This is the straight part of the top flange of a crane boom, a welded box. At its rear end it is butt-welded to a curved plate, 250 mm wide and 10 thick, whose edge is bevelled 30° with a 1 mm root face. The joint is welded from above only, before the side plates go on, over a backing strip that ends 18 mm short of each edge. The box's side plates are fillet-welded along the underside; their outer faces are 230 mm apart, and 260 from about 2,610 mm on. Measured from the joint, lugs for a cylinder stand on top from 1,342 to 1,698 mm and bring up to 307 kN lengthwise. The last inner plate meets the underside at 2,742 mm. Lifting puts about 165 kN of tension into the joint. The yearly need is 40.

The flange is a flat strip of S355, laser-cut to 250 × 2,745 mm. It runs 3 mm past the last inner plate, so that plate ends just under the flange.

At 10 mm thick it matches the curved plate, so the force goes straight across the joint without a step: 165 kN over 250 × 10 mm is 66 MPa from lifting. The rest of the strength is for slewing and for the cylinder's lugs.

The width leaves 10 mm outside each side plate for a fillet weld. At the front, where the side plates stand wider, the flange ends 5 mm inside their faces and the weld lies on their edges.

Only the rear end is prepared. It has a 30° bevel, 9 mm deep, over a 1 mm root face. With the neighbour's bevel that makes a 60° V, open to the outside, which can be filled down to the backing strip from above. In the last 18 mm at each edge, where there is no strip, a loose copper bar must back the root; the root is then ground flush for the side plates. A square butt joint in 10 mm plate wouldn't be welded through from one side.

CAD program (CadQuery, mm):

```python
"""Boom top. The origin is the boom's foot pin, with x along the boom, y up and z across; the joint is at x = 1540, and the plate slopes down from there by 10.4 degrees."""

import math
import cadquery as cq

SEAM = 0.1
ROOT_FACE = 1
BEVEL = 30
BOOM_TOP = [(0, 110), (1215, 690, 600), (4170, 148)]
BOOM_WIDTH = 250
BOOM_FLANGE_T = 10
TOP_SPLICE = 1540
TOP_END = 4240  # the flange's front end


def on(line, x):
    a, b = line
    return x, a[1] + (b[1] - a[1]) * (x - a[0]) / (b[0] - a[0])


start = on(BOOM_TOP[-2:], TOP_SPLICE + SEAM)
end = on(BOOM_TOP[-2:], TOP_END)
length = math.dist(start, end)
depth = BOOM_FLANGE_T - ROOT_FACE

# On the outer face at the splice: x runs into the plate, y out of that face.
splice_frame = cq.Plane(
    origin=(*start, 0),
    xDir=(end[0] - start[0], end[1] - start[1], 0),
    normal=(0, 0, 1),
)

# Bevelled at that end, for its splice.
result = (
    cq.Workplane(splice_frame)
    .polyline([
        (0, -BOOM_FLANGE_T),
        (length, -BOOM_FLANGE_T),
        (length, 0),
        (depth * math.tan(math.radians(BEVEL)), 0),
        (0, -depth),
    ])
    .close()
    .extrude(BOOM_WIDTH / 2, both=True)
)
```
